When a robot joint loses power, a pin rises beside its motor and must catch this part, which is clamped between two friction linings on a 38 mm hub and slips on them at 1.5 Nm. The pin's 10 mm round head stands 47.5 mm from the axis; once raised, it reaches 1.8 mm past the part's near face, and it may strike at 3,030 rpm. The motor turns 101 times for each turn of the joint, which may move no more than 2° before it is caught; fixed posts stand at 46.7 mm radius, the linings are 49 mm across, and 7,500 parts are needed a year.

One spoke would let the joint turn 360/101 = 3.6°. Two give 1.8°, and more would only add inertia.

Inertia matters because the linings slip on impact, so the spokes absorb just the star's own energy. With about 1.2 × 10⁻⁵ kg·m² at 317 rad/s that is 0.60 J. The spokes taper from 16 mm at the root to 5.4 near the tip to spread the bending, and 20 mm blends ease them into the ring. I estimate 920 MPa in the spoke and 1,060 at the bore, still to be tested, against a yield of about 1,450. That needs hardened 42CrMo4, blanked and then ground flat for the linings.

At 1.5 mm thick, the star is caught over its full thickness. The tips reach 45.9 mm, 3.4 mm over the pin's head and 0.8 mm clear of the posts. Each ends between two coves of 8 mm radius that take the head.

The model, in CadQuery:

```python
"""Large brake star."""

import cadquery as cq

RUN = 0.05
STAR_T = 1.5
STAR_NOSE, STAR_COVE, STAR_CORNER = 1.8, 8, 0.5  # each spoke ends in a nose between two coves, which take the pin's head
hub = 19
spokes, star_ring, spoke_root, spoke_tip, spoke_nose, spoke_blend = 2, 26.5, 16, 5.4, 2.8, 20
post_circle = 50
star_r = post_circle - 4.1


def make_star():
    """When a spoke strikes the pin at full speed, the star's own energy goes into bending it: 0.6 and 0.1 J, with a blow of up to 2.5 and 1.2 kN.
    The large star therefore has only two spokes, tapered for even stress: 920 MPa in the spoke and 1060 at the bore, in steel that yields at 1450. Its joint turns 1.8 degrees at most before it is caught."""
    root, shoulder, nose = (star_ring - 3.5, spoke_root / 2), (star_r - spoke_nose, spoke_tip / 2), (star_r, STAR_NOSE / 2)
    spoke = (
        cq.Workplane("XY")
        .moveTo(*root)
        .lineTo(*shoulder)
        .radiusArc(nose, -STAR_COVE)
        .lineTo(nose[0], -nose[1])
        .radiusArc((shoulder[0], -shoulder[1]), -STAR_COVE)
        .lineTo(root[0], -root[1])
        .close()
        .extrude(STAR_T)
        .edges("|Z")
        .filter(lambda e: e.Center().x > star_ring)
        .fillet(STAR_CORNER)
    )
    body = cq.Workplane("XY").circle(star_ring).extrude(STAR_T)
    for i in range(spokes):
        body = body.union(spoke.rotate((0, 0, 0), (0, 0, 1), (i + 0.5) * 360 / spokes))
    return (
        body.edges("|Z")
        .filter(lambda e: cq.Vector(e.Center().x, e.Center().y, 0).Length < star_ring + 1 and abs(e.Center().y) > 1)
        .fillet(spoke_blend)
        .cut(cq.Workplane("XY").circle(hub + RUN).extrude(STAR_T))
    )


result = make_star()
```
